Each side of the crane model's driving cab needs a boarding step under the carrier's nose, so 6,000 a year. I'd like one part for left and right.

The nose has a flat underside, and your datum is its front edge. The flat runs 29.5 mm back from there. Two sockets, 1.2 mm in diameter and 1.2 mm deep, open downward at 8 and 23 mm from the front, on a line 1.4 mm inside the nose's side face. The step must not stand out past that face. With the model on its wheels, the shelf is 19 mm below the flat.

It is a glued scale detail in a pale colour, and fingers catch it when the model is lifted.

I choose moulded ABS in its own colour, because the part is a small open frame whose only load is a finger's catch.

A bar 21 mm long, 2.8 mm wide and 1.4 mm thick lies against the nose and gives the glue its area. The sockets' line is 1.4 mm inside the face, so a bar 2.8 mm wide and centred on it ends flush. Below the bar hangs a foot loop, 10 mm long and reaching 6 mm down, with walls of 1.2 mm round a 7.6 × 3.4 mm opening. That leaves 13 mm to the shelf. I take a finger's catch as 10 N at the middle of the loop's lower bar, which spans 8.8 mm between wall centres. The bending is at most 10 × 8.8 / 4 = 22 N·mm, or 33 MPa in the 2.8 × 1.2 mm section, and ABS bears about 40 MPa.

Two pegs, 1.1 mm in diameter and 0.9 mm long, fit the sockets. The part is the same on both faces, so it fits left and right without a second tool.

The model, in FreeCAD:

```python
"""Cab step. The nose's front edge is at x = -50 and its flat underside at z = 0; y = 0 is the sockets' line."""

import FreeCAD as App
import Part
from FreeCAD import Vector

PEG = 1.1
PEG_L = 0.9
CAB_STEP_PEGS = (-42, -27)

plate = Part.makeBox(21, 2.8, 1.4, Vector(-45, -1.4, -1.4))

step = Part.makeBox(10, 2.8, 5, Vector(-35, -1.4, -6))
edges_y = [e for e in step.Edges if abs(e.tangentAt(e.FirstParameter).y) > 0.9]
step = step.makeFillet(0.6, edges_y)

opening = Part.makeBox(7.6, 4, 3.4, Vector(-33.8, -2, -4.8))

pegs = [Part.makeCylinder(PEG / 2, PEG_L, Vector(x, 0, 0)) for x in CAB_STEP_PEGS]

result = plate.fuse(step).cut(opening).multiFuse(pegs).removeSplitter()
Part.show(result)
```
